Cover for a 250 W finned strip heater in an electrical cabinet. People who change fuses nearby, and loose cables, must not touch the hot fins. The heater lies horizontally on an upright steel plate; positions count from its middle and from the plate's face.

- Fins: 93 mm to either side, 25.5 mm above and below, and up to 41.5 mm off the plate. The hot sheath reaches 125 mm to either side.
- A ceramic cap at one end stands 48.5 mm off the plate and reaches out to 134 mm. The leads leave there.
- The heater's feet pass out at both ends. Their screws, at ±145 mm, must stay accessible with the cover on.
- The plate offers M5 threads 62 mm above and below the middle. It extends 170 mm to either side and 90 mm upward.
- From the front, above and below, a 12 mm test finger must not get in.
- Air must rise through the fins.
- 300 a year.

The cover must stop fingers but not air. I fold a hat section from 1.52 mm galvanised sheet, with room inside for 90 x 55 mm. That leaves 19.5 mm above and below the fins, 13.5 mm in front of them and 6.5 mm over the ceramic cap.

Holes of 10 mm at a pitch of 20 mm keep out a 12 mm finger. Twelve in the lower wall let cool air in and twelve in the upper wall let it out. Another 36 open the front.

The ends stay open for the heater's feet and leads. A length of 260 mm covers the 250 mm sheath and stops 10 mm short of the heads of the heater's screws, so the heater can be fixed or checked with the guard in place.

Two feet reach 72 mm from the axis, each with a 5.5 mm hole for an M5 screw. The zinc comes with the sheet, so no paint is needed beside the hot fins.

The model, in FreeCAD:

```python
"""Heater guard."""

import FreeCAD as App
import Part
from FreeCAD import Vector

THIN = 1.52
BEND_R = 1.6
CLEAR = 5.5
GUARD_SCREWS = ((0, -62), (0, 62))
GUARD_L, GUARD_HALF, GUARD_FOOT, GUARD_H = 260, 45, 72, 55
GUARD_HOLE, GUARD_PITCH, GUARD_COUNT = 10, 20, (12, 3)
PX = Vector(1, 0, 0)


def spaced(count, pitch):
    return [pitch * (k - (count - 1) / 2) for k in range(count)]


def symmetric(half):
    """The points and their mirror images, as one run."""
    return [*half, *((-u, v) for u, v in half[::-1])]


def bend_edges(shape, outer):
    """Sharp edges along the bends, on their outer or inner side."""
    edges = []
    for e in shape.Edges:
        c = e.CenterOfMass
        if e.BoundBox.XLength > GUARD_L - 1 and abs(c.y) < GUARD_FOOT - 1:
            if (c.z < 0.01 or c.z > GUARD_H + THIN - 0.01) == outer:
                edges.append(e)
    return edges


face = symmetric([(-GUARD_FOOT, 0), (-GUARD_HALF, 0), (-GUARD_HALF, GUARD_H)])
back = symmetric([(-GUARD_FOOT, THIN), (-GUARD_HALF - THIN, THIN), (-GUARD_HALF - THIN, GUARD_H + THIN)])
points = [Vector(-GUARD_L / 2, y, z) for y, z in face + back[::-1]]
section = Part.Face(Part.makePolygon(points + points[:1]))
part = section.extrude(PX * GUARD_L)
part = part.makeFillet(BEND_R, bend_edges(part, outer=False))
part = part.makeFillet(BEND_R + THIN, bend_edges(part, outer=True))

xs, ys = (spaced(count, GUARD_PITCH) for count in GUARD_COUNT)
holes = [Part.makeCylinder(GUARD_HOLE / 2, 4 * THIN, Vector(x, y, GUARD_H - 2 * THIN)) for x in xs for y in ys]
holes += [
    Part.makeCylinder(GUARD_HOLE / 2, 2 * GUARD_FOOT, Vector(x, -GUARD_FOOT, GUARD_H / 2), Vector(0, 1, 0))
    for x in xs
]
holes += [Part.makeCylinder(CLEAR / 2, 40, Vector(x, y, -20)) for x, y in GUARD_SCREWS]

result = part.cut(holes)
Part.show(result)
```
